This bar closes the top of a 300 mm square access door with a 296 mm square, 12.5 mm thick plasterboard inlay, and meets stiles of the same profile at 45 degrees; the profile is also the door's foot, whose front edge stands on flat pads and turns there through 55 degrees. With heights from the door's centre and depths from the inlay's back, its visible edge lies 13 mm forward at height 150, two 3.5 mm drywall screws arrive at height 135, 67.5 mm either side of the middle, and a 150 N push must end on a frame ledge at depth 8.6, above height 145.5, after about 4 mm. At height 135 it holds 1.5 mm steel plates, 15.2 wide with 9.6 mm necks, by edge notches 115 and 94.15 mm left and 19, 95.85 and 115 mm right; 50,000 a year, for damp rooms.

The foot's pivot shapes the whole profile: the rim ends in a round bead of 1.5 mm diameter, which turns on a flat pad without changing the gap. Extruding in 6063-T6 gives that bead along every bar. The lengths are sawn at 45 degrees, drilled and powder coated.

The 1.2 mm rim leaves 0.5 mm round the inlay and stands 0.5 mm above it, which is room for a skim coat. It also runs back to depth 4.4, so the door meets the ledge after 4.2 mm and the push goes through the rim, not through the plates.

The inlay lies on a 1.4 mm web, where the screws cut their own thread in 2.8 mm pilots. Behind it an open slot, 15.6 by 1.8 mm, takes the steel plates. Both lips are dented into each pair of notches after assembly, which stops the plates from sliding or turning.

CAD program (FreeCAD, mm):

```python
"""Door head. It lies along x, with y to the back and z up. The origin is on the inlay's back at height 135, midway along the bar."""

import FreeCAD as App
import Part
from FreeCAD import Vector

OVERALL = 346
DOOR = 300
RIM_HEIGHT = 13                                     # from the inlay's back to the rim's front
WALL, BEAD = 1.4, 1.5                               # web under the inlay; round front edge of the rim
SCREW_LINE, SCREW_PAIR = 135, 135
PILOT = 2.8
SLOT, SLOT_HEIGHT, MOUTH, LIP = 15.6, 1.8, 10.4, 1.2                # slot for the steel plates, with room for the coat
STAKE_LENGTH, STAKE_DEPTH, STAKE_RAMP = 7, 0.8, 2.2                 # a dent in each of its lips, with sides of 20 degrees
T = 1.5
KEY_STAKE = 20
CLIP_STAKE = 11
ANCHOR_X = 8
LATCH_X = 95
STRIKER_GAP = 2.5
CAM_Z = 2.4
CAM_HEIGHT = 6
BACK = WALL + SLOT_HEIGHT + LIP
DOOR_LINE = SCREW_LINE
LATCH_PLATES = [x - CAM_Z - (CAM_HEIGHT + T) / 2 for x in (-LATCH_X, LATCH_X)]      # uprights of the latches on the frame, from the middle
STRIKERS = [x - T - STRIKER_GAP for x in LATCH_PLATES]
PAIR_PILOTS = [-SCREW_PAIR / 2, SCREW_PAIR / 2]
AXIS_Y, AXIS_Z = BEAD / 2 - RIM_HEIGHT, (DOOR - BEAD) / 2           # the door turns about its lower bead


def prism(points, path):
    """A closed polygon, extruded along a vector."""
    return Part.Face(Part.makePolygon([*points, points[0]])).extrude(path)


def span(y0, y1, z0, z1):
    """A bar of the overall length between two pairs of limits."""
    return Part.makeBox(OVERALL, y1 - y0, z1 - z0, Vector(-OVERALL / 2, y0, z0))


def slot_bar():
    bar = span(0, BACK, -SLOT / 2 - LIP, SLOT / 2 + LIP)
    long_edges = [e for e in bar.Edges if abs(e.tangentAt(e.FirstParameter).x) > 0.9]
    return (
        bar.makeFillet(LIP / 3, long_edges)
        .cut(span(WALL, WALL + SLOT_HEIGHT, -SLOT / 2, SLOT / 2))
        .cut(span(WALL, BACK, -MOUTH / 2, MOUTH / 2))
    )


def door_bar():
    rim = DOOR / 2 - BEAD - DOOR_LINE
    bead_z = AXIS_Z - DOOR_LINE
    bead_end = AXIS_Y + ((BEAD / 2) ** 2 - (rim + LIP - bead_z) ** 2) ** 0.5
    x = -OVERALL / 2
    start = Vector(x, AXIS_Y, rim)
    end = Vector(x, bead_end, rim + LIP)
    bead = Part.Arc(start, Vector(x, AXIS_Y - BEAD / 2, bead_z), end).toShape()
    sides = Part.makePolygon([end, Vector(x, BACK, rim + LIP), Vector(x, BACK, rim), start])
    beaded_rim = Part.Face(Part.Wire([bead, *sides.Edges])).extrude(Vector(OVERALL, 0, 0))
    return slot_bar().fuse(span(0, WALL, 0, rim)).fuse(beaded_rim).removeSplitter()


def dent():
    """A stake's dent in a lip: deepest at the free edge, and running out toward both ends and the lip's root."""
    end, root = STAKE_LENGTH / 2, -SLOT / 2
    ramp = prism(
        [
            Vector(-end, 0, root),
            Vector(-end, -STAKE_DEPTH, root + STAKE_RAMP),
            Vector(-end, -STAKE_DEPTH, -MOUTH / 2),
            Vector(-end, 0, -MOUTH / 2),
        ],
        Vector(2 * end, 0, 0),
    )
    return prism(
        [
            Vector(-end, 0, root),
            Vector(STAKE_RAMP - end, -STAKE_DEPTH, root),
            Vector(end - STAKE_RAMP, -STAKE_DEPTH, root),
            Vector(end, 0, root),
        ],
        Vector(0, 0, (SLOT - MOUTH) / 2),
    ).common(ramp)


def staking(stakes):
    """How far the lips are bent. Straight punches dent the inner lip. One toothed blade closes the whole outer lip on the plates
    and dents it; it strikes at 15 degrees from outside, clear of the plates' necks."""
    punch = dent()
    opposite = punch.rotated(Vector(0, 0, 0), Vector(0, 1, 0), 180)
    part = prism(
        [
            Vector(-OVERALL / 2, 0, SLOT / 2),
            Vector(-OVERALL / 2, T - SLOT_HEIGHT, MOUTH / 2),
            Vector(-OVERALL / 2, 0, MOUTH / 2),
        ],
        Vector(OVERALL, 0, 0),
    )
    for x in stakes:
        part = part.fuse(punch.translated(Vector(x, 0, 0))).fuse(opposite.translated(Vector(x, 0, 0)))
    return part.removeSplitter()


line = DOOR_LINE
pilots = PAIR_PILOTS
clips = [*STRIKERS, ANCHOR_X]

bent = staking([KEY_STAKE - line, line - KEY_STAKE, *(x + CLIP_STAKE for x in clips)])

# mitred ends
reach = 2 * RIM_HEIGHT
mitres = prism(
    [
        Vector(reach - line, -reach, -reach),
        Vector(line - reach, -reach, -reach),
        Vector(line + reach, -reach, reach),
        Vector(-line - reach, -reach, reach),
    ],
    Vector(0, 2 * reach, 0),
)

holes = [Part.makeCylinder(PILOT / 2, 2 * BACK, Vector(x, -BACK, 0), Vector(0, 1, 0)) for x in pilots]

result = (
    door_bar()
    .fuse(bent.translated(Vector(0, BACK - LIP, 0)))
    .cut(bent.translated(Vector(0, BACK, 0)))
    .common(mitres)
    .cut(holes)
    .removeSplitter()
)
Part.show(result)
```
